Operators thread wire by hand round pulleys close behind a machine's outer wall, and their knuckles need more room there. The wall is flat 2 mm painted steel sheet with an opening 134 mm wide and 164 mm high. We need a raised cover for it.

- Give at least 20 mm of extra depth, measured from the wall's outer face, over at least 90 mm of the height.
- Stand out no more than 30 mm, as people walk past.
- Overlap the opening on all sides.
- Flat end plates, cut to suit your profile, will close the left and right ends and join the cover to the wall.
- Indoors, with some coolant spray on the inside. It carries no load but a knock.
- 120 a year, without dedicated tools.

A drawn bulge would need a press tool, so I fold the cover from one strip of 2 mm DC01, the same kind of sheet as the wall. Two bends of 30° give a flat middle with a slope above and below. The upper slope leaves no level ledge to hold dirt.

The outer face stands 25 mm off the wall, which leaves 23 mm of depth inside over about 106 mm of height. The profile is 189 mm high, so it laps the opening by about 12 mm at top and bottom. It is 146 mm wide, 6 mm more than the opening on each side before the end plates are added.

Both ends are straight laser-cut edges, so the end plates can be flat and welded along the profile. The bends have a 2 mm inside radius. Powder coating follows the welding, so the seams are covered too. The top and bottom edges only touch the wall, and no weld closes them. Spray that runs down the lower slope would seep out there, so I have both edges closed with polyurethane sealant along their whole length after coating. It is pressed in from behind and fills the wedge between slope and wall up to the opening's edge. A bead on the outside alone would leave coolant standing about 12 mm deep in the lower wedge.

The model, in build123d:

```python
"""Blister: the raised cover. x runs along the wall, y up, and z = 0 is the wall's outer face."""

import math
from build123d import *

SHEET = 2  # thickness; bends have this inside radius
BLISTER_SIZE = (150, 188, 25)
Z = Vector(0, 0, 1)


def span(size):
    """From and to; a single number is a width about the middle."""
    return sorted(size) if isinstance(size, (tuple, list)) else (-size / 2, size / 2)


def length(ends):
    return abs(ends[1] - ends[0])


def folded(plane, line, reach, t=SHEET):
    """Sheet bent along the corners of its middle line, with an inside radius of one thickness."""
    corners, reach = [Vector(p) for p in line], span(reach)
    ways = [(b - a).normalized() for a, b in zip(corners, corners[1:])]
    turns = list(zip(ways[:1] + ways, ways + ways[-1:]))
    mitres = [Z.cross(a + b) * (t / 2 / (1 + a.dot(b))) for a, b in turns]
    with BuildSketch(plane.offset(reach[0])) as section:
        Polygon(*[tuple(p - m)[:2] for p, m in zip(corners, mitres)], *[tuple(p + m)[:2] for p, m in zip(corners, mitres)][::-1], align=None)
        for p, m, (a, b) in list(zip(corners, mitres, turns))[1:-1]:
            inward = m * math.copysign(1, a.cross(b).Z)
            fillet(section.vertices().sort_by_distance(p + inward)[0], t)
            fillet(section.vertices().sort_by_distance(p - inward)[0], 2 * t)
    extrude(section.sketch, length(reach), dir=plane.z_dir)


with BuildPart() as part:  # After coating, sealant fills the wedge between each slope and the wall
    wide, high, out = BLISTER_SIZE
    folded(Plane.YZ, [(-high / 2, 0.86), (40 - high / 2, out - 1), (high / 2 - 40, out - 1), (high / 2, 0.86)], wide - 2 * SHEET)

result = part.part
```
